Please design the lower strip that hangs a robot cleaner's half-round bumper on its chassis and lets it slide. Heights are from the floor, radii from the robot's centre.

- Chassis: a lip between 12.5 and 15 mm high, with an outer radius of 158.3 mm and its lower edge bevelled by 1.6 mm. It has six slots, the front four 7.1 mm wide at their front ends and fanning out rearward, for guides that rest on a radius of 152 mm, at 8, 40 and 71 degrees ahead of the sideways axis on both sides.
- Bumper: lower edge at 15 mm, inner radius 162.5 mm, outer radius 165 mm. Both its ends lie 4.5 mm ahead of the sideways axis. Its moulding gate is on the lower edge at the very front, on a radius of 163.8 mm, and the vestige needs room. Over each guide it has a 5.4 mm lug that ends at 15.3 mm, with a pilot hole for a 2.2 mm screw.
- Travel: 4 mm back, also aslant by up to 25 degrees. The strip is the end stop, at 30 N.

Square floor edges of 8 mm must pass beneath, and sloping ones may strike it from ahead. Quantity: 100,000 a year.

Two things shape the strip: it must hold the chassis lip between itself and the bumper, and it must not catch on the floor's edges.

It is a half ring of moulded PC-ABS with six pads, 2 mm thick, that reach in under the lip. Six pegs, 7 mm across, rise through the slots to the bumper's lugs. They are 3 mm long against a lip of 2.5 mm, so the screws clamp peg to lug and the bumper still slides. If one peg took all 30 N, the 22 mm² round its sunk screw head would see 1.4 MPa in shear.

The underside lies at 10.3 mm, 2.3 mm above an 8 mm edge. The nose rises from there at 45 degrees, so a sloping sill lifts the robot. Screw heads are sunk into the underside.

Behind the nose the strip slopes parallel to the lip's bevel. With the bumper pushed straight back by 4 mm, its upstand still clears the lip by 0.3 mm.

The part in build123d (millimetres):

```python
"""Bumper strip."""

from functools import cache
from math import acos, atan2, cos, degrees, hypot, radians, sin, tan
from build123d import *

def polar(radius, angle, about=(0, 0)):
    return about[0] + radius * cos(radians(angle)), about[1] + radius * sin(radians(angle))


def both(*places):
    """Each place on the right, and then its twin on the left."""
    return [(side * x, y) for x, y in places for side in (1, -1)]


DRAFT = 1
GATE_ROOM = 0.6  # depth of the pocket that clears the vestige of a neighbour's gate
WALL = 2.5
SMALL_CLEAR = 2.5
BODY_R, HEIGHT = 165, 83
WALL_FOOT = 15
SIDE_GAP = 9
BUMPER_GATE = (0, BODY_R - 1.2)  # on its lower edge
PEG_R = 152
PEG_D = 7
PEGS = both(*(polar(PEG_R, angle) for angle in (8, 40, 71)))
STRIP_Z, STRIP_TOP, STRIP_NOSE, STRIP_R, PEG_TOP = 10.3, 12.3, 14.2, 158, 15.3


def rect(x0, x1, y0, y1, corner=0):
    with BuildSketch() as outline:
        with Locations(((x0 + x1) / 2, (y0 + y1) / 2)):
            if corner:
                RectangleRounded(abs(x1 - x0), abs(y1 - y0), corner)
            else:
                Rectangle(abs(x1 - x0), abs(y1 - y0))
    return outline.sketch


def poly(points, corner=0):
    turn = sum(a[0] * b[1] - a[1] * b[0] for a, b in zip(points, [*points[1:], points[0]]))
    with BuildSketch() as outline:
        Polygon(*(points if turn > 0 else points[::-1]), align=None)
        if corner:
            fillet(outline.vertices(), corner)
    return outline.sketch


def links(*circles):
    """Circles (x, y, radius), each joined to the next by their tangents."""
    with BuildSketch() as outline:
        for x, y, radius in circles:
            with Locations((x, y)):
                Circle(radius)
        for a, b in zip(circles, circles[1:]):
            way, lean = degrees(atan2(b[1] - a[1], b[0] - a[0])), degrees(acos((a[2] - b[2]) / hypot(b[0] - a[0], b[1] - a[1])))
            add(poly([polar(a[2], way - lean, a), polar(b[2], way - lean, b), polar(b[2], way + lean, b), polar(a[2], way + lean, a)]))
    return outline.sketch


def prism(sketch, z0, z1, draft=DRAFT, plane=Plane.XY):
    """The sketch at z0, extruded to z1; it narrows on the way by the draft, or widens if that is negative."""
    solids = []
    for face in sketch.faces():
        solid = Solid.extrude(Pos(0, 0, z0) * face, (0, 0, z1 - z0))
        if draft:
            sides = [f for f in solid.faces() if abs(f.normal_at().Z) < 0.5]
            solid = solid.draft(sides, Plane((0, 0, z0), z_dir=(0, 0, z1 - z0)), draft)
        solids.append(plane.location * solid)
    return solids


def block(x0, x1, y0, y1, z0, z1, draft=0, corner=0, plane=Plane.XY):
    return prism(rect(x0, x1, y0, y1, corner), z0, z1, draft, plane)


def posts(places, d, z0, z1, draft=0, plane=Plane.XY):
    """Round posts or bores, d across at z0, that narrow toward z1 by the draft."""
    height, solids = abs(z1 - z0), []
    for x, y in places:
        foot = Plane((x, y, z0), z_dir=(0, 0, z1 - z0))
        solid = Solid.make_cone(d / 2, d / 2 - height * tan(radians(draft)), height, foot) if draft else Solid.make_cylinder(d / 2, height, foot)
        solids.append(plane.location * solid)
    return solids


def gate_pockets(places, d, z, way):
    """In a face at z, sunk upward (1) or downward (-1)."""
    return posts(places, d, z, z + way * GATE_ROOM, 30)


def turned(profile, start=0, end=360, at=(0, 0), plane=Plane.XY):
    """The profile (radius, height) revolved about the upright through at; a third number rounds that corner."""
    section = Face(Wire.make_polygon([(*polar(r, start), z) for r, z, *_ in profile]))
    for r, z, corner in (point for point in profile if len(point) == 3):
        section = section.fillet_2d(corner, section.vertices().sort_by_distance((*polar(r, start), z))[:1])
    return [plane.location * Pos(*at) * Solid.revolve(section, end - start, Axis.Z)]


def fuse(*features):
    add([solid for feature in features for solid in feature])


def cut(*features):
    add([solid for feature in features for solid in feature], mode=Mode.SUBTRACT)


@cache
def make_bumper_strip():
    """Its nose is bevelled at 45 degrees, and its screws are sunk."""
    edge, inner, rise = BODY_R - 0.3, BODY_R - WALL + 0.1, STRIP_NOSE - STRIP_Z
    with BuildPart() as strip:
        fuse(turned([(STRIP_R, STRIP_Z), (edge - rise, STRIP_Z), (edge, STRIP_NOSE), (edge - 0.1, WALL_FOOT - 0.2), (inner + 0.1, WALL_FOOT - 0.2),
                     (inner, STRIP_NOSE - 0.2), (inner - 1.7, STRIP_TOP), (STRIP_R, STRIP_TOP)], 0, 180))
        cut(block(-200, 200, -1, SIDE_GAP / 2, 0, HEIGHT))
        for x, y in PEGS:
            fuse(prism(links((x, y, 4.7), (*polar(PEG_R + 3, degrees(atan2(y, x))), 5.5)), STRIP_Z, STRIP_TOP, 0))
        fuse(posts(PEGS, PEG_D, STRIP_TOP, PEG_TOP, DRAFT))
        cut(posts(PEGS, SMALL_CLEAR, STRIP_TOP, PEG_TOP, -DRAFT), posts(PEGS, 4.6, STRIP_Z, STRIP_TOP), gate_pockets([BUMPER_GATE], 6, WALL_FOOT - 0.1, -1))
    return strip.part


result = make_bumper_strip()
```
